- One of three gears that share the torque in a robot joint's planetary stage.
- Datum: its own pin, 4 mm in diameter, 11.75 mm from the joint's axis.
- Meshes with a 12-tooth sun (module 0.5, 20°, shifted +0.5) and an 81-tooth ring (module 0.5, unshifted), both at that distance.
- Turns on a needle cage 4 × 7 × 7 mm with no outer race of its own.
- Sits between two carrier faces 7.7 mm apart, with a thrust washer of 8 × 0.3 mm at each end.
- Peak load: 241 N at each mesh, 482 N on the pin. Speed on the pin: about 980 rpm.
- Shut in with grease for life; no service.
- Quantity: 4,500 a year.

The ring sets the tooth count: 81 − 2 × 11.75 / 0.5 = 34 teeth, unshifted, with tips at 18 mm. Two thrust washers take 0.6 mm of the 7.7 mm, so a width of 7 mm leaves 0.1 mm of end play.

At 241 N the nominal tooth load is 241 / (7 × 0.5) = 69 MPa, roughly 200 MPa at the root with a form factor near 3. Steel carries that easily, but the small sun's flanks press hard and the needles run straight on the bore. Both ask for a hard surface, so the gear is 16MnCr5, turned and hobbed soft, then case-hardened.

Hardening moves the metal, so bore and end faces are ground afterwards. The bore of 7.01 mm gives the needles their running play. A plain rim of over 4 mm lies between bore and tooth roots. The teeth are thinned by 0.03 mm for backlash, and their ends are chamfered so that they find the mesh at assembly.

The part in build123d (millimetres):

```python
"""Planet. Its bore is the needles' outer race"""

import math
from build123d import *

EDGE, LEAD_IN = 0.2, 0.3
NEEDLE_CAGE = (4, 7, 7)
MODULE, PRESSURE_ANGLE = 0.5, 20
PLANET_TEETH = 34
PLANET_BACKLASH = 0.03
PLANET_W = NEEDLE_CAGE[2]
PLANET_BORE = NEEDLE_CAGE[1] + 0.01  # G6: on a pin of 4 (0, -0.002) the needles have 0.01 of play


def polar(radius, angle):
    return radius * math.cos(math.radians(angle)), radius * math.sin(math.radians(angle))


def chamfered(corners):
    """(diameter, z) corners; one with a third number gives the two ends of a chamfer of that size."""
    points = []
    for k, (d, z, *size) in enumerate(corners):
        if not size:
            points.append((d, z))
            continue
        for other in (corners[k - 1], corners[(k + 1) % len(corners)]):
            part = size[0] / math.hypot((other[0] - d) / 2, other[1] - z)
            points.append((d + (other[0] - d) * part, z + (other[1] - z) * part))
    return points


def section(*corners):
    """Half the section of a round piece, to revolve about Z."""
    with BuildSketch(Plane.XZ) as half:
        with BuildLine():
            Polyline([(d / 2, z) for d, z in chamfered(corners)], close=True)
        make_face()
    return half.sketch


def tip_d(teeth, shift=0):
    return MODULE * (teeth + 2 + 2 * shift)


def involute(teeth, backlash, shift=0, inner=None, outer=None):
    """An involute outline with a tooth on +x. For inner teeth it is the room between them, with a negative backlash."""
    pressure = math.radians(PRESSURE_ANGLE)
    outer = (outer or tip_d(teeth, shift)) / 2
    inner = (inner or tip_d(teeth, shift) - 4.5 * MODULE) / 2
    base = MODULE * teeth / 2 * math.cos(pressure)
    at_base = (math.pi / 2 + 2 * shift * math.tan(pressure) - backlash / MODULE) / teeth + math.tan(pressure) - pressure
    first, last = (math.sqrt(max(r / base, 1) ** 2 - 1) for r in (inner, outer))
    rolls = [first + (last - first) * k / 4 for k in range(5)]
    flank = [(base * math.hypot(1, t), math.degrees(at_base - t + math.atan(t))) for t in rolls]
    foot, tip, step = flank[0][1], flank[-1][1], 360 / teeth
    with BuildSketch() as gear:
        with BuildLine():
            for middle in (k * step for k in range(teeth)):
                for side in (-1, 1):
                    Spline([polar(r, middle + side * half) for r, half in flank])
                    if inner < base:
                        Line(polar(inner, middle + side * foot), polar(base, middle + side * foot))
                CenterArc((0, 0), outer, middle - tip, 2 * tip)
                CenterArc((0, 0), inner, middle + foot, step - 2 * foot)
        make_face()
    return gear.sketch


def tip_relief(tip, z, chamfer):
    """The section that a chamfer takes off the ends of the teeth, so that they find their mesh. A negative one runs toward -z."""
    return section((tip - 2 * abs(chamfer), z), (tip + 2 * abs(chamfer), z), (tip + 2 * abs(chamfer), z + 2 * chamfer))


with BuildPart() as planet:
    extrude(involute(PLANET_TEETH, PLANET_BACKLASH), PLANET_W)
    Hole(PLANET_BORE / 2)
    chamfer(planet.edges().filter_by(GeomType.CIRCLE).filter_by(lambda e: e.is_closed), EDGE)
    for z, size in ((0, LEAD_IN), (PLANET_W, -LEAD_IN)):
        revolve(tip_relief(tip_d(PLANET_TEETH), z, size), Axis.Z, mode=Mode.SUBTRACT)

result = planet.part
```
